Each of a cabinet door's two hinges ends in a solid steel knuckle at the door's edge. When the open door is pushed against its stop, the knuckle twists. A short link must carry that twist into the horizontal rail of the door's frame.

- Heights count from the door's middle, alike upward and downward. The knuckle's end face is at 255 mm; it is 18 × 16 mm.
- The rail is a 15 mm square tube with its centreline at 335.5 mm, mitred at 45° where the link meets it.
- The link's centreline is 9.5 mm in from the door's edge and 7.5 mm behind the face sheet.
- Room: 21 mm between the door's flange and its gasket, and 18 mm in depth.
- Load: 30 N at 690 mm from the hinge axis, 21 N·m about the link's length, if one hinge takes it all.
- Knuckle, rail and door are stainless 304, outdoors, never repainted.
- 400 a year.

Twist is the load, so the link should be a closed tube. A square one of 15 mm with 1.5 mm walls encloses about 180 mm² at mid-wall, and 21 N·m shears it with 21,000 / (2 × 180 × 1.5) = 39 MPa. An open channel with three such walls would see 3 × 21,000 / (3 × 13.5 × 1.5²) = 690 MPa, far beyond what stainless 304 bears.

The section is the rail's own, so the two meet wall to wall at the 45° mitre, where they are welded. It also fits the space, with 6 mm left to the gasket.

The other end is cut square, to stand on the knuckle's flat face. Along its centreline the stub is 80.4 mm long, which leaves about 0.1 mm at the mitre as a root gap for the weld.

It is sawn from stock tube: one square cut and one mitre, with no holes. Turned over, the same piece fits the other hinge. Stainless 304 matches the parts it is welded to and needs no paint.

CAD program (OpenSCAD, mm):

```openscad
// Door stub. Leads the moment of the stop from a knuckle into a rail
// Drawn lying along x, about its own middle: the square end at -x stands on the knuckle, the mitre at +x meets the rail, and the longer side, at +y, faces the door's edge

$fn = 96;

SEAM = 0.1;  // root gap for the weld at the mitre
DOOR_H = 690;
DOOR_T = 2;
STIFFENER_W = 15;
TUBE_WALL = 1.5;
TUBE_R = 2.5;
STIFFENER_L = DOOR_H - 2 * DOOR_T - STIFFENER_W - 2 * SEAM;  // height of the door's frame, between the middles of its upper and lower mitres
HINGE_Z = 230;
BUSH_T = 1;
KNUCKLE_Z = HINGE_Z + BUSH_T;
KNUCKLE_H = 24;
STUB_L = STIFFENER_L / 2 - KNUCKLE_Z - KNUCKLE_H;

module rounded_square(w, r) {
    offset(r = r) square(w - 2 * r, center = true);
}

module square_tube(w, length, wall = TUBE_WALL, r = TUBE_R) {
    rotate([90, 0, 90])
        linear_extrude(height = length, center = true)
            difference() {
                rounded_square(w, r);
                rounded_square(w - 2 * wall, r - wall);
            }
}

module tube(length, start = 0) {
    x = length / 2;
    y = STIFFENER_W;
    intersection() {
        square_tube(STIFFENER_W, length + 2 * y);
        linear_extrude(height = 2 * STIFFENER_W, center = true)
            polygon([
                [x + y, y],
                [-x - tan(start) * y, y],
                [tan(start) * y - x, -y],
                [x - y, -y]
            ]);
    }
}

tube(STUB_L);
```
